A tension spring helps to lift each landing leg of a drone, and its upper hook needs an anchor midway between two cheeks whose inner faces are 22.4 mm apart. An M3 bolt runs through both cheeks at this point and clamps them, the hook is bent from 1 mm wire with an inside diameter of 6.3 mm, and it pulls with up to 17 N while it swings through the leg's travel in dust and wet grass. The yearly need is 100.

One turned sleeve on the bolt does two jobs: it keeps the cheeks 22.4 mm apart and carries the hook. At 6 mm outside it fits the 6.3 mm hook closely, and the 3.2 mm bore passes the M3 bolt.

A groove at mid-length, 1.6 mm wide and 5 mm in diameter at its floor, keeps the 1 mm wire from wandering to a cheek and leaves it free to swing. The wall there is still 0.9 mm. As a beam, 17 N at the middle gives 17 x 22.4 / 4 = 95 N mm, about 9 MPa at the groove.

Stainless 303 turns freely and does not rust where the hook rubs. The blank is 6 mm bright bar, so the outside needs only the groove, the two faces and the bore.

The model, in FreeCAD:

```python
"""Spring post."""

import FreeCAD as App
import Part
from FreeCAD import Vector

CHEEK_X = 11.2
SPRING_POST_D = 6
SPRING_POST_BORE = 3.2
HOOK_GROOVE_D, HOOK_GROOVE_W = 5, 1.6  # seats the spring's hook, which is 6.3 inside


def disc(d, low, high):
    return Part.makeCylinder(d / 2, high - low, Vector(0, 0, low))


def tube(d, wall, length):
    return disc(d, 0, length).cut(disc(d - 2 * wall, 0, length))


post = tube(SPRING_POST_D, (SPRING_POST_D - SPRING_POST_BORE) / 2, 2 * CHEEK_X)
low, high = CHEEK_X - HOOK_GROOVE_W / 2, CHEEK_X + HOOK_GROOVE_W / 2
groove = disc(2 * SPRING_POST_D, low, high).cut(disc(HOOK_GROOVE_D, low, high))
post = post.cut(groove)

result = post
Part.show(result)
```
